Two of these conductors, side by side at 12.5 mm centres, carry 430 A for a minute at a time from the transformer of a soldering gun out to its tip, and support the tip. Measured from the front end, each receives a brass collar's spigot, 6.8 mm across and 5 long, with an open 3.2 mm bore through it, and passes a 10.4 mm hole in the plastic nose at 42.5 mm. From 57 mm on it must offer a flat seat to a copper strap 12 mm wide, whose underside lies 5 mm above the axis. Both joints are brazed and then plated, so no liquid may stay trapped. We need 300,000 a year.

Soft copper tube, 10 mm across with a 1.5 mm wall, suits both neighbours. It runs in the nose with 0.2 mm of play all round, and its 7 mm bore leaves a 0.1 mm braze gap round the spigot. Its section is 40 mm², so 64.5 mm of it has only 0.0172 x 0.0645 / 40 = 0.03 milliohm.

A separate lug for the strap would add a joint. I press the rear end flat instead, over 7.5 mm, flush with the tube's upper side. The flat is 3 mm thick and nearly 15 mm wide, so the strap lies on it with room for a fillet of braze. The tube needs 12 mm to run out from round to flat.

A 2.5 mm hole at 50 mm, behind the nose wall, drains flux and plating bath, with the collar's bore as the second opening that lets air in.

The model, in CadQuery:

```python
"""Barrel. Copper tube along z."""

import math
import cadquery as cq

BARREL_D = 10
BARREL_WALL = 1.5
BARREL_L = 64.5
FLAT_L = 7.5
DRAIN_D, DRAIN_AT = 2.5, 50  # lets flux and plating bath out of the barrel
FLAT_W = math.pi * (BARREL_D - BARREL_WALL) / 2 + BARREL_WALL

# The rear end is pressed flat, flush with the +y side
run = 1.2 * BARREL_D
round_l, flat_y = BARREL_L - FLAT_L - run, BARREL_D / 2 - BARREL_WALL


def transition(wall):
    """Loft from the round tube to the flat, inset by wall."""
    width, height = FLAT_W - 2 * wall, max(2 * (BARREL_WALL - wall), 0.05)
    half = (width - height) / 2
    outline = (
        cq.Workplane("XY")
        .moveTo(-half, 0)
        .lineTo(0, 0)
        .lineTo(half, 0)
        .wire()
        .offset2D(height / 2)
        .val()
    )
    # Join the collinear edges of the slot before lofting
    slot = cq.Face.makeFromWires(outline).clean().outerWire()
    circle = cq.Wire.makeCircle(
        BARREL_D / 2 - wall, cq.Vector(0, 0, round_l), cq.Vector(0, 0, 1)
    )
    end = slot.moved(cq.Location(cq.Vector(0, flat_y, round_l + run)))
    return cq.Workplane(obj=cq.Solid.makeLoft([circle, end]))


flat = (
    cq.Workplane("XY", origin=(0, flat_y, round_l + run))
    .slot2D(FLAT_W, 2 * BARREL_WALL)
    .extrude(FLAT_L)
)
bore = cq.Workplane("XY").circle(BARREL_D / 2 - BARREL_WALL).extrude(round_l)
drain = (
    cq.Workplane("XZ", origin=(0, BARREL_D / 2, DRAIN_AT))
    .circle(DRAIN_D / 2)
    .extrude(2 * BARREL_WALL)
)

tube = (
    cq.Workplane("XY")
    .circle(BARREL_D / 2)
    .extrude(round_l)
    .union(flat)
    .union(transition(0))
    .cut(transition(BARREL_WALL))
    .cut(bore)
    .cut(drain)
)

result = tube
```
